The free end of a gauge's curved pressure tube must be shut and joined to the link that drives the pointer. The tube is flat-oval bronze, 6 mm high and 1.8 mm thick with a 0.25 mm wall. From the centre of its end, with x running on along the tube and y away from the centre of its curve, the link's pin stands upright at x = 3, y = 6. The link's top face is 4.1 mm above the tube's mid-height. The pin has a 2 mm shoulder, 1.4 mm long, between the link and its head. At 11 bar the pin moves about 2.4 mm and the air pushes on the closed end with about 8 N. The joint is soldered. Quantity: 100,000 a year.

Closing a tube and offering a level eye for a pin can be done by one strip with a bend in it. It is stamped from 1.2 mm brass C260, which solders and bends well.

A tongue 4.4 mm high goes 3 mm into the tube. The opening is 1.3 mm wide, so 0.05 mm is left on each side for solder, and the 6 mm high plate behind the tongue butts against the tube's end. The lap joint resists the 8 N far better than a butt joint would.

Above the tube the strip bends outward into a level ear, with its underside 4.2 mm above mid-height. That clears the link by 0.1 mm, and the pin's shoulder has another 0.1 mm to spare above the ear. The 2.1 mm hole turns freely on the 2 mm pin. The ear's outer corners are rounded 2 mm.

The model, in CadQuery:

```python
"""Tube tip."""

import cadquery as cq

TUBE_H = 6
TIP_T = 1.2
PIVOT_HOLE = 2.1
TIP_L = 6
TIP_REACH = 6
TIP_CORNER = 2
TONGUE_L = 3
TONGUE_W = 4.4

t, h, end = TIP_T, TUBE_H / 2, TIP_REACH + TIP_L / 2

tip = (
    cq.Workplane("YZ")
    .polyline([(-t / 2, -h), (t / 2, -h), (t / 2, h + t), (end, h + t), (end, h + 2 * t), (-t / 2, h + 2 * t)])
    .close()
    .extrude(TIP_L)
)
tip = tip.edges(cq.selectors.NearestToPointSelector((TIP_L / 2, t / 2, h + t))).fillet(t)
tip = tip.edges(cq.selectors.NearestToPointSelector((TIP_L / 2, -t / 2, h + 2 * t))).fillet(2 * t)
tip = tip.edges("|Z").edges(">Y").fillet(TIP_CORNER)

tip = tip.union(cq.Workplane("XY").box(2 * TONGUE_L, t, TONGUE_W))

pivot = cq.Workplane("XY").center(TIP_L / 2, TIP_REACH).circle(PIVOT_HOLE / 2).extrude(h + 3 * t)
result = tip.cut(pivot)
```
